This shaft swings a pair of climbing flippers, one at each side of a tracked robot. Measure from its middle.

- A clutch hub with a 25 mm bore sits from −120 to −89. From its −120 end it has two opposite keyways for keys 8 wide and 16 long.
- A 6005 bearing (25 × 47 × 12) stands against each end of the hub.
- Further out, lip seals and, at 247 to 254 on both sides, ball bearings run on 25 mm.
- Flipper plates with an 18 mm broached square lie from 255 to 265 on both sides.
- Outside each plate, a cap with a 17 mm bore, 24 deep, is drawn on by an M8 screw.

The clutch slips at 250 N m, and one flipper may take all of it. The flippers must slide off in the field. Mud and water reach the ends. We need 120 a year.

The full 250 N m can pass through either end, so I size for that. The weakest length is the square: 250,000 / (0.208 × 17.94³) = 208 MPa, which quenched and tempered 42CrMo4 bears.

The shaft is 573 mm long, turned at its ends, squared and keyseated on the mill, then ground. Only the length from −132 to −77, under hub and bearings, is a light press at 25.015 mm. The rest is 24.96 mm, so everything else slides on and off.

The squares are ground to 17.94 mm across flats, for 0.06 mm of play in the plates. They end 0.5 mm short of the plate's outer face, so the cap clamps the plate and not the shaft. Stubs of 16.96 mm centre the caps, and M8 threads 20 mm deep take their screws.

The ends are bare steel with only 0.04 to 0.06 mm of play. Left dry in mud and water, they would rust fast in plates, caps and outer bearings, and the flippers would no longer slide off. So both ends, from the lip seals outward, are coated with waterproof grease at assembly, and again at every service and whenever a flipper comes off. The M8 threads are kept clear of it, as their screws get thread locker.

The part in build123d (millimetres):

```python
"""Cross shaft. Tight only under the clutch and its bearings, so that the flippers slide off. Its bare ends get waterproof grease, from the lip seals outward. stock is what the mill leaves on each flat for grinding."""

import math
from build123d import *

FLIP_U = 260
PLATE_T = 10
SQUARE, STUB_D, STUB_L = 18, 17, 22
FLIPPER_BOX_X = 110


class Sizes:
    """A set of named sizes."""

    def __init__(self, **sizes):
        self.__dict__.update(sizes)

    def but(self, **sizes):
        return Sizes(**{**vars(self), **sizes})


BIG_MOTOR = Sizes(name="Large", d=42, head=62, can=98, boss=22, pcd=32, m=4, shaft=10, out=28, key=3, key_l=14)
BEARINGS = {"6001": (12, 28, 8), "6005": (25, 47, 12), "6802": (15, 24, 5), "6805": (25, 37, 7), "6807": (35, 47, 7), "6808": (40, 52, 7), "708": (8, 22, 7), "7901": (12, 24, 6),
            "QJ203": (17, 40, 12), "32005": (25, 47, 15), "NCF3005": (25, 47, 16), "HK1212": (12, 18, 12), "HK2012": (20, 26, 12)}
BIG = Sizes(name="Large", worm="Large worm", module=2.5, teeth=20, centres=36, lean=0, worm_d=19, lead_angle=7.5, wheel_d=59, face_w=16, wheel_w=20, wheel_hub=35, thread=12.5,
            paired=False, far="HK1212", far_x=-18, far_count=1, near="QJ203", near_x=27, collar_d=22, collar_x=23, tunnel=25,
            adapter_x=45, adapter_d=44, adapter_l=11, adapter_screw_x=50.5, motor=BIG_MOTOR,
            shaft=25, bore=12, key=8, key_l=20, link_key_z=-55, link_key_l=36, bearing="NCF3005", below=0, above=0, room=60, half=30,
            seal=(30, 40, 4), link_z=-35, chamber=41, encoder=5, encoder_gap=1.5, ring_step=19, ring_collar=52, ring_flat=25.5, cap_d=62, cap_floor=26.5, cap_top=45, cap_m=4,
            drum_r=34, socket_x=36, spigot_l=40, way_r=25, way_d=6.4, way_angles=(17, 37), way_end=24, way_turn=48, slip_ring=40, plug=(16, 18, 6))
CLUTCHED = BIG.but(teeth=24, centres=41, lean=6, wheel_d=68, wheel_w=18, wheel_hub=63.6, key_l=16, bearing="6005", below=1, above=12, room=70, encoder_gap=0.5)
PITCH = {3: 0.5, 4: 0.7, 5: 0.8, 6: 1, 8: 1.25, 10: 1.5, 16: 2, 17: 1, 22: 1, 30: 1.5}
KEYS = {2: (2, 1.2, 1), 3: (3, 1.8, 1.4), 4: (4, 2.5, 1.8), 5: (5, 3, 2.3), 8: (7, 4, 3.3)}  # DIN 6885: height, depth in the shaft, depth in the hub
PLAY = 0.04
TIGHT = 0.015
SQUARE_PLAY = 0.06  # across the flats of a ground square in its broached hole
Z = Vector(0, 0, 1)
BELOW = (Align.CENTER, Align.CENTER, Align.MAX)
CUT = Mode.SUBTRACT


def frame(origin, z=Z, x=None):
    return Plane(origin, x_dir=x, z_dir=z).location


def mouths(points, out):
    """Where holes begin or screw heads bear; each place has its z pointing out."""
    return [frame(p, out) for p in points]


def top(places, z):
    return mouths([(x, y, z) for x, y in places], Z)


def under(places, z):
    return mouths([(x, y, z) for x, y in places], -Z)


def holes(places, d, depth):
    with Locations(*places):
        Cylinder(d / 2, depth, align=BELOW, mode=CUT)


def tapped(places, m, depth):
    """Blind threads, with the tap drill's hole below them."""
    holes(places, m, depth)
    holes(places, m - PITCH[m], depth + 2 * PITCH[m])


def half_section(*corners, axis=None):
    """The half section of a round shape from corners (diameter, z) or (diameter, z, chamfer)."""
    spots = [Vector(c[0] / 2, c[1]) for c in corners]
    points = []
    for k, (spot, corner) in enumerate(zip(spots, corners)):
        beside = (spots[k - 1], spots[(k + 1) % len(spots)])
        points += [spot + (other - spot).normalized() * corner[2] for other in beside] if len(corner) > 2 else [spot]
    return (axis or Location()) * Plane.XZ.location * Face(Wire.make_polygon(points))


def turn(*corners, axis=None, mode=Mode.ADD):
    """Revolves a half section about z, or about the z of axis."""
    revolve(half_section(*corners, axis=axis), Axis.Z.located(axis or Location()), mode=mode)


def outline(*corners):
    """A face from corners (x, y) or (x, y, radius)."""
    with BuildSketch() as sketch:
        area = sum(a[0] * b[1] - a[1] * b[0] for a, b in zip(corners, corners[1:] + corners[:1]))
        Polygon(*[c[:2] for c in (corners if area > 0 else corners[::-1])], align=None)
        for x, y, r in (c for c in corners if len(c) > 2):
            fillet(sketch.vertices().sort_by_distance((x, y, 0))[0], r)
    return sketch.sketch


def rectangle(x0, y0, x1, y1, r=None):
    return outline(*[(*c, r) if r else c for c in ((x0, y0), (x1, y0), (x1, y1), (x0, y1))])


def tangents(circles):
    """The direction of the outward normal on each run from one circle (x, y, r) to the next, counter-clockwise."""
    return [math.atan2(b[1] - a[1], b[0] - a[0]) - math.acos((a[2] - b[2]) / math.dist(a[:2], b[:2])) for a, b in zip(circles, circles[1:] + circles[:1])]


def wrap(*circles):
    """The face that a string round these circles (x, y, r) encloses."""
    normals = tangents(circles)
    on = lambda c, a: (c[0] + c[2] * math.cos(a), c[1] + c[2] * math.sin(a))
    edges = []
    for k, (c, leave) in enumerate(zip(circles, normals)):
        arrive = normals[k - 1]
        if c[2]:
            edges.append(Edge.make_three_point_arc(on(c, arrive), on(c, arrive + (leave - arrive) % math.tau / 2), on(c, leave)))
        edges.append(Edge.make_line(on(c, leave), on(circles[(k + 1) % len(circles)], leave)))
    return Face(Wire(edges))


def prism(shape, z0, z1, on=Plane.XY, mode=Mode.ADD):
    extrude(on.offset(z0).location * shape, z1 - z0, dir=on.z_dir, mode=mode)


def key_seat(shaft, key, length, z, toward=0):
    """A shaft's keyway, toward x or so many degrees from it."""
    ends = wrap((0, z - (length - key) / 2, key / 2), (0, z + (length - key) / 2, key / 2))
    prism(ends, shaft / 2 - KEYS[key][1], shaft, Plane(Rot(0, 0, toward) * Plane.YZ.location), CUT)


TWIN = (90, 270)  # a joint's two keys lie opposite each other


def twin_key_seats(drive, length, z):
    for toward in TWIN:
        key_seat(drive.shaft, drive.key, length, z, toward)


def cross_shaft_seat():
    return bearing_bottom(CLUTCHED) - FLIPPER_BOX_X, bearing_top(CLUTCHED) - FLIPPER_BOX_X


CROSS_SQUARE_U = (FLIP_U - PLATE_T / 2, FLIP_U + PLATE_T / 2 - 0.5)
CLUTCH_BACK = -CLUTCHED.wheel_w / 2
CLUTCH_KEY_Z = CLUTCH_BACK - CLUTCHED.below + CLUTCHED.key_l / 2


def bearing_bottom(drive):
    return -drive.wheel_w / 2 - drive.below - BEARINGS[drive.bearing][2]


def bearing_top(drive):
    return drive.wheel_w / 2 + drive.above + BEARINGS[drive.bearing][2]


stock = 0

shoulder, face = CROSS_SQUARE_U
end, d, flat = face + STUB_L, STUB_D - PLAY, (SQUARE - SQUARE_PLAY) / 2 + stock
slide, seat, (z0, z1) = BIG.shaft - PLAY, BIG.shaft + TIGHT, cross_shaft_seat()
with BuildPart() as shaft:
    turn((0, -end), (d, -end, 0.5), (d, -face), (slide, -face, 0.5), (slide, z0), (seat, z0), (seat, z1), (slide, z1), (slide, face, 0.5), (d, face), (d, end, 0.5), (0, end))
    flats = rectangle(-20, -20, 20, 20) - rectangle(-flat, -flat, flat, flat)
    for side in (-1, 1):
        prism(flats, side * shoulder, side * end, mode=CUT)
    twin_key_seats(CLUTCHED, CLUTCHED.key_l + CLUTCHED.key, CLUTCH_KEY_Z - FLIPPER_BOX_X)
    tapped(top([(0, 0)], end) + under([(0, 0)], -end), 8, 20)

result = shaft.part
```
